- Front of an outdoor outlet, IP53; must shed rain and keep it off the socket.
- Datum: bottom middle of the box's rim; x across, z up, y forward.
- Box: 75 × 80, R6. Groove 1.1 to 3.1 in from the outline, 4.3 deep, with a 4 high gasket to squeeze by 0.9. M4 threads at x ±24, z 41.5; the screws must stay with the cover.
- Screws: M4 × 16, head 7, thread on the last 6, waist 2.8. Over each a soft cap, 8.5 with a sealing ring of 9, seated at y 21.
- Socket face: 2.5 thick, 58.3 wide, its middle at y 17.1, z 16.9, looking 40° down; top edge 19.5 above the middle, bulging to 20.7.
- Rocker: 22 × 35, leaning back 28°, swinging 16° about y 15.2, z 56.6; two toes of R0.7 turn on that axis.
- Toggle on the same axis: axle 3 × 14.4, 11 ball, 8 × 1.5 O-ring, stem 5.2 × 4.2.
- Switch body: 2.9 screws at x ±20.5, z 57, y 5.
- Supply contact: hold down at x −12, z 65.1, y −6.4.
- Reach: y 34 at most. Knocks of 100 N. V-0. 100,000 a year.

Everything here must leave one mould, so the shape is set out for a straight pull toward the front. It is V-0 polycarbonate from a polished tool, mostly 2 mm thick.

A brow overhangs the socket and cheeks flank it. The upper wall of the face's seat, and the lower walls of the rocker's deck and well, lean 2° beyond the pull. The mould opens without slides, and water drains forward from deck and well.

The toggle's seat is an 11.1 mm bore in a tower that lifts the seal off the well's floor. A step beside it carries the rocker's toes.

The rim runs on as a sill behind the socket face, so the 1.2 mm tongue is unbroken. A ledge, 3 mm wide at the sides, carries the face.

Each screw well has a lip with a 3.7 mm hole. The M4 thread is screwed through it once, and the screw's thin waist then hangs there. Bosses take the switch body, and a strut reaches back to the supply contact.

The part in CadQuery (millimetres):

```python
"""Cover. The origin is the brief's datum, but y runs back here, so all that lies forward of the rim has a negative y."""

from math import cos, radians, sin, tan
import cadquery as cq

WIDTH, HEIGHT, DEPTH, CORNER = 75, 80, 40, 6
WALL = 2
RIM_WALL = 2.9
PLAY = 0.2
DRAFT = 1
RIB_DRAFT = 0.5
LAND = 1.1
TONGUE_H = 1.2
SCREW_X = 24
SCREW_Z = 41.5
CAP_D = 8.6
SCREW_WELL, SCREW_SEAT, CAP_SEAT, SCREW_HOLE, KEEPER_D, KEEPER_T = 7.3, 9, 21, 4.5, 3.7, 2.5
POST_D = 11
SCREWS = [(side * SCREW_X, SCREW_Z) for side in (-1, 1)]
LOWER_ARC = [(-3, -2), (-24.3, 18.9), (-34.2, 35.5)]
UPPER_ARC = [LOWER_ARC[-1], (-23, 61), (-7.5, 82)]
NOSE_R, BEVEL, BLEND = 7, 3.2, 1
RECESS_HALF, RECESS_R, RECESS_TOP = 29.3, 2.5, 19.6
RECESS = (RECESS_HALF, 35, RECESS_TOP)
SCALLOP_R, SCALLOP_TOP = 27, 20.8
DECK_TILT, DECK_LOW = 28, 24.3
DECK_LEAN = DECK_TILT + 2 * DRAFT  # the lower walls of deck and well drain forward
DECK = cq.Location((0, -18.7, 58.5), (1, 0, 0), 90 - DECK_TILT)  # under the middle of the rocker
WELL_DEEP, PIVOT_DEEP, FACE_LEDGE, WINDOW_TOP = 5, 4, 3, 14.5
FACE_TILT, FACE_EDGE, FACE_LOW, FACE_T = 40, 3, 22, 2.5
FACE = cq.Location((0, -FACE_EDGE, 0), (1, 0, 0), 90 + FACE_TILT) * cq.Location((0, FACE_LOW, 0))  # middle of the socket
MOUTH_LEANS, SEAT_LEANS = (15, 0, 60), (DRAFT, 0, FACE_TILT + 2 * DRAFT)  # cheeks and brow, before and beside the face
SILL_Z = LAND + PLAY
ROCKER_W = 22
ROCKER_L = 35
ROCKER_R = 2.5
SWING = 16
WELL = (ROCKER_W / 2 + 0.4, ROCKER_L / 2 + 3.5, ROCKER_L / 2 + 2.1)
PIVOT = cq.Vector(*(DECK * cq.Location((0, 0, -PIVOT_DEEP))).toTuple()[0])
BALL_D, AXLE_D, AXLE_L = 11, 3, 14.4
SEAL_SEAT = 4.2
TOWER_W, TOWER_H, TOWER_TOP, STEM_HOLE = 17.4, 14.6, 6, 8.6
TOE_R = 0.7
STEP_L = 1.2
TIP_R = 1.2
REACH = 17
BRASS = 0.8
BRONZE = 0.6
CONTACT_H = 1.1
ROCK = 22
NOSE_DROP = 1
BLADE_KNEE = 4.6
ARM = 5.2
TRACK = -NOSE_DROP - TIP_R - BRASS / 2
THROW = REACH * sin(radians(SWING / 2))
FULCRUM_Y = PIVOT.y + REACH * cos(radians(SWING / 2)) - NOSE_DROP / cos(radians(ROCK)) - THROW * tan(radians(ROCK))
BLADE = cq.Location((0, FULCRUM_Y, PIVOT.z), (1, 0, 0), 90 - ROCK)
BLADE_ARM = cq.Location((0, BLADE_KNEE, TRACK), (1, 0, 0), ROCK)  # lies flat over the fixed contact when on
MOVING_TIP = cq.Vector(*(BLADE * BLADE_ARM * cq.Location((0, ARM, -BRASS / 2))).toTuple()[0])
FLOOR_Y, TIP_Z = MOVING_TIP.y + 2 * CONTACT_H + BRONZE, MOVING_TIP.z
FIXED_L = 8
FIXED_TAIL = 6
WELL_BACK = cq.Vector(*(DECK * cq.Location((0, 0, -WELL_DEEP - WALL / 2))).toTuple()[0])  # in the middle of the wall
STRUT_L = FLOOR_Y - (WELL_BACK.y + (TIP_Z - WELL_BACK.z) * tan(radians(DECK_TILT))) - BRONZE - 0.1
BOSS_D = 6.2
PILOT_D = 2.6
PILOT_L = 12
CUP_Y = -5
COVER_BOSSES = [(side * 20.5, 57) for side in (-1, 1)]


def front(y, at=(0, 0)):
    """The plane at y, seen from the front, with its origin at (x, z)."""
    return cq.Plane((at[0], y, at[1]), (1, 0, 0), (0, -1, 0))


def rounded(width, height, r):
    return cq.Sketch().rect(width, height).vertices().fillet(r)


def outline(inset=0):
    return rounded(WIDTH - 2 * inset, HEIGHT - 2 * inset, CORNER - inset)


def drafted(plane, section, length, draft):
    """A body from section(0) on a plane to section(grow) at its far end. A positive draft narrows it."""
    grow = -abs(length) * tan(radians(draft))
    end = section(grow).moved(cq.Location((0, 0, length)))
    return cq.Workplane(plane).placeSketch(section(0), end).loft(ruled=True)


def envelope(inset=0):
    """The drafted block within the outline."""
    return drafted(front(0, (0, HEIGHT / 2)), lambda grow: outline(inset - grow), DEPTH, DRAFT)


def turned(y, at, *points):
    """A body of revolution through (radius, depth) points, which runs forward from y at (x, z)."""
    plane = cq.Plane((at[0], y, at[1]), (1, 0, 0), (0, 0, -1))
    return cq.Workplane(plane).polyline(points).close().revolve(360, (0, 0, 0), (0, 1, 0))


def tray(place, deep, edges, leans, r, grow=0, top=9):
    """A recess under a place. Its side, lower and upper edges lean outward by leans; grow adds a wall all round."""
    sections = []
    for z in (-deep - grow, top):
        half, low, high = (e + z * tan(radians(a)) + grow / cos(radians(a)) for e, a in zip(edges, leans))
        section = rounded(2 * half, low + high, r + grow)
        sections.append(section.moved(cq.Location((0, (high - low) / 2, z))))
    return cq.Workplane(cq.Plane(place)).placeSketch(*sections).loft(ruled=True)


def boss(y, at, length):
    """A boss for a 2.9 thread-forming screw, from its free end."""
    r, lean = PILOT_D / 2, tan(radians(DRAFT))
    return turned(y, at, (r, 0), (BOSS_D / 2, 0), (BOSS_D / 2 + length * lean, length), (0, length), (0, PILOT_L),
                  (r - 0.12, PILOT_L))


def face_seat():
    return tray(FACE, FACE_T, RECESS, SEAT_LEANS, RECESS_R, top=0)


def scallop():
    """Room for a round plug under the brow."""
    sections = [
        cq.Sketch().circle(SCALLOP_R).moved(
            cq.Location((0, SCALLOP_TOP - SCALLOP_R + z * tan(radians(FACE_TILT + DRAFT)), z)))
        for z in (-FACE_T, 5)
    ]
    return cq.Workplane(cq.Plane(FACE)).placeSketch(*sections).loft(ruled=True)


def cover_form(wall=0):
    """The cover as a solid, or with a wall the room inside it."""
    deck = tray(DECK, 0, (RECESS_HALF, DECK_LOW + wall / 2, HEIGHT / 2), (3, DECK_LEAN, 0), RECESS_R, wall)
    half = WIDTH / 2 - wall
    wire = (
        cq.Workplane("YZ", origin=(-half, 0, 0))
        .moveTo(*LOWER_ARC[0])
        .lineTo(20, -18)
        .lineTo(20, 112)
        .lineTo(*UPPER_ARC[-1])
        .threePointArc(UPPER_ARC[1], UPPER_ARC[0])
        .threePointArc(LOWER_ARC[1], LOWER_ARC[0])
        .wire()
        .val()
    )
    side = cq.Face.makeFromWires(wire)
    side = side.fillet2D(NOSE_R, cq.Workplane(obj=side).vertices("<Y").vals())
    if wall:
        side = cq.Face.makeFromWires(side.outerWire().offset2D(-wall, "intersection")[0])
    body = cq.Workplane(obj=cq.Solid.extrudeLinear(side, cq.Vector(2 * half, 0, 0)))
    body = body.faces("<X or >X").edges().chamfer(BEVEL - 0.6 * wall)
    # the inner edges of the bevels
    body = (
        body.edges()
        .filter(lambda e: e.BoundingBox().xlen < 0.1 and abs(e.Center().x) < half - 1)
        .fillet(2 * BLEND)
    )
    body = body.intersect(envelope(RIM_WALL * wall / WALL))
    if wall:
        body = body.cut(
            cq.Workplane().add(deck).add(tray(FACE, FACE_T, RECESS, SEAT_LEANS, RECESS_R, wall + 0.4))
        )
    else:
        flanks = body.faces().filter(lambda f: abs(f.normalAt().y) < 0.05).vals()
        crown = body.faces().filter(lambda f: f.normalAt().y < -0.05).vals()
        crown_edges = [e for f in crown for e in f.Edges()]
        rim = [e for f in flanks for e in f.Edges() if any(e.isSame(c) for c in crown_edges)]
        body = body.newObject(rim).fillet(BLEND)
        body = body.cut(
            cq.Workplane().add(deck).add(face_seat()).add(tray(FACE, 0, RECESS, MOUTH_LEANS, RECESS_R))
        )
        body = (
            body.faces("%CYLINDER")
            .filter(lambda f: f.normalAt().y < -0.3 and f.Area() > 50)
            .edges("%BSPLINE")
            .filter(lambda e: abs(e.positionAt(0.5).x) <= RECESS_HALF + 2)
            .fillet(BLEND / 2)
        )
    return body.cut(tray(DECK, WELL_DEEP, WELL, (DRAFT, DECK_LEAN, 0), ROCKER_R, wall))


def cover_window():
    """The opening behind the socket face, which leaves a ledge for it on all four sides."""
    plane = cq.Plane(FACE * cq.Location((0, WINDOW_TOP - FACE_LOW, -FACE_T)))
    window = drafted(
        plane,
        lambda grow: rounded(2 * (RECESS_HALF - FACE_LEDGE + grow), 2 * (FACE_LOW + grow), RECESS_R + grow),
        -WALL - 1,
        -5,
    )
    return window.intersect(envelope(RIM_WALL))


def toggle_seat():
    """The bore for ball and O-ring, and the slots for the toggle's axle."""
    at = (0, PIVOT.z)
    bore = drafted(front(PIVOT.y - SEAL_SEAT, at), lambda grow: cq.Sketch().circle(BALL_D / 2 + 0.05 + grow), -13, -DRAFT)
    slots = drafted(
        front(PIVOT.y, at),
        lambda grow: cq.Sketch().rect(AXLE_L + 2 * PLAY + 2 * grow, AXLE_D + PLAY + 2 * grow),
        -7,
        -DRAFT,
    )
    axle = (
        cq.Workplane("YZ", origin=(-AXLE_L / 2 - PLAY, PIVOT.y, PIVOT.z))
        .circle((AXLE_D + PLAY) / 2)
        .extrude(AXLE_L + 2 * PLAY)
    )
    return bore.union(slots).union(axle)


room = cover_form(WALL)
for at in SCREWS:
    room = room.cut(drafted(front(0, at), lambda grow: cq.Sketch().circle(POST_D / 2 + PLAY + grow), DEPTH, -DRAFT))
for at in COVER_BOSSES:
    room = room.cut(boss(CUP_Y, at, 17))

cover = cover_form()
# the tower lifts the seal clear of the well's floor
cover = cover.union(drafted(
    front(PIVOT.y - TOWER_TOP, (0, PIVOT.z)),
    lambda grow: cq.Sketch().slot(TOWER_W - TOWER_H, TOWER_H + 2 * grow),
    -2 * TOWER_TOP,
    -DRAFT,
))
# the step for the rocker's toes
cover = cover.union(drafted(
    front(PIVOT.y - STEP_L, (0, PIVOT.z - TOE_R - WELL_DEEP / 2)),
    lambda grow: cq.Sketch().rect(2 * WELL[0] + WALL + 2 * grow, WELL_DEEP + 2 * grow),
    -2 * STEP_L,
    -RIB_DRAFT,
))
cover = cover.cut(cq.Workplane().add(room).add(cover_window()).add(scallop()).add(toggle_seat()))
# the rim runs on behind the socket face as a sill, so that the tongue is unbroken
cover = cover.cut(
    cq.Workplane("XY", origin=(0, 0, SILL_Z - WALL))
    .box(2 * (RECESS_HALF - FACE_T * tan(radians(DRAFT))), WALL, WALL, centered=(True, True, False))
)
rim_plane = front(0, (0, HEIGHT / 2))
tongue = (
    cq.Workplane(rim_plane).placeSketch(outline(SILL_Z)).extrude(-TONGUE_H)
    .cut(cq.Workplane(rim_plane).placeSketch(outline(RIM_WALL)).extrude(-TONGUE_H))
)
cover = cover.union(tongue)
# a strut holds the fixed contact and its terminal down
cover = cover.union(drafted(
    front(FLOOR_Y - BRONZE - 0.1, (WALL - FIXED_TAIL - FIXED_L, TIP_Z)),
    lambda grow: cq.Sketch().rect(WALL + 2 * grow, 3.4 + 2 * grow),
    STRUT_L,
    -RIB_DRAFT,
))
cover = cover.cut(cq.Workplane(front(PIVOT.y, (0, PIVOT.z))).circle(STEM_HOLE / 2).extrude(TOWER_TOP))
# each screw's well: a chamber for its thread, a lip through which it is first screwed and which then keeps it,
# the head's seat and the cap's shoulder
lip, r, lean = SCREW_SEAT - KEEPER_T, SCREW_WELL / 2, tan(radians(RIB_DRAFT))
for at in SCREWS:
    cover = cover.cut(turned(
        0, at,
        (0, 0), (SCREW_HOLE / 2 + lip * lean, 0), (SCREW_HOLE / 2, lip), (KEEPER_D / 2, lip), (KEEPER_D / 2, SCREW_SEAT),
        (r, SCREW_SEAT), (r + (CAP_SEAT - SCREW_SEAT) * lean, CAP_SEAT), (CAP_D / 2, CAP_SEAT),
        (CAP_D / 2 + 14 * lean, CAP_SEAT + 14), (0, CAP_SEAT + 14),
    ))

result = cover
```
